Water crosses from one pump manifold to the next at three places on the suction side, and each crossing needs a sealed link. The two flat faces are bolted metal to metal, so the link mustn't hold them apart.

Taking the joint plane as datum, each manifold has a bore of 60.00 mm, 12 mm deep, with a 1 mm lead-in chamfer at its mouth. Beyond both bores the passage is 48 mm in diameter and should stay that wide. Each link passes a third of 380 L/min, in pulses. Pressure is up to 2 bar, with fresh or brackish water to 60 °C. Fitters take the joint apart to change seals, so the link should pull out by hand and be used again. Yearly need: 900.

The link is a plain ring turned from 316 tube, sealed on its outside so that the joint faces can close fully. It is 23.8 mm long in 24 mm of room, which leaves 0.1 mm at each end. Its bore is 48 mm, in line with the passage, so the flow meets no step.

At 59.9 mm outside it slides in by hand. An O-ring of 3 mm cord on each side of the joint seals against its own manifold. The grooves are 4 mm wide and 2.4 mm deep from the bore wall, a 20 % squeeze. They are centred 6 mm from the joint plane, past the lead-in chamfers, with about 4 mm of metal left outside each.

Under the grooves the wall is 3.6 mm, far more than 2 bar needs. Chamfered ends help it start into the second manifold.

The part in CadQuery (millimetres):

```python
"""Inlet spacer."""

import cadquery as cq

PLAY = 0.1
GROOVE_W = 4
GROOVE_DEPTH = 2.4
SPACER_L = 24
INLET_SPACER_D = 60
SEAT_BORE = 48


def turned(*profile):
    """A body of revolution about z, from (diameter, z) corners."""
    return (
        cq.Workplane("XZ")
        .polyline([(d / 2, z) for d, z in profile])
        .close()
        .revolve(360, (0, 0), (0, 1))
    )


def make_ring(inside, outside, thick):
    return cq.Workplane("XY").circle(outside / 2).circle(inside / 2).extrude(thick)


def cut_groove(body, bore, z):
    """An O-ring groove, centred on z, in a spigot for that bore."""
    ring = make_ring(bore - 2 * GROOVE_DEPTH, bore + 1, GROOVE_W)
    return body.cut(ring.translate((0, 0, z - GROOVE_W / 2)))


bore = INLET_SPACER_D
inside = SEAT_BORE

d, half = bore - PLAY, SPACER_L / 2 - PLAY
spacer = turned((inside, -half), (d - 1, -half), (d, 0.5 - half), (d, half - 0.5), (d - 1, half), (inside, half))
for s in (-1, 1):
    spacer = cut_groove(spacer, bore, s * SPACER_L / 4)

result = spacer
```
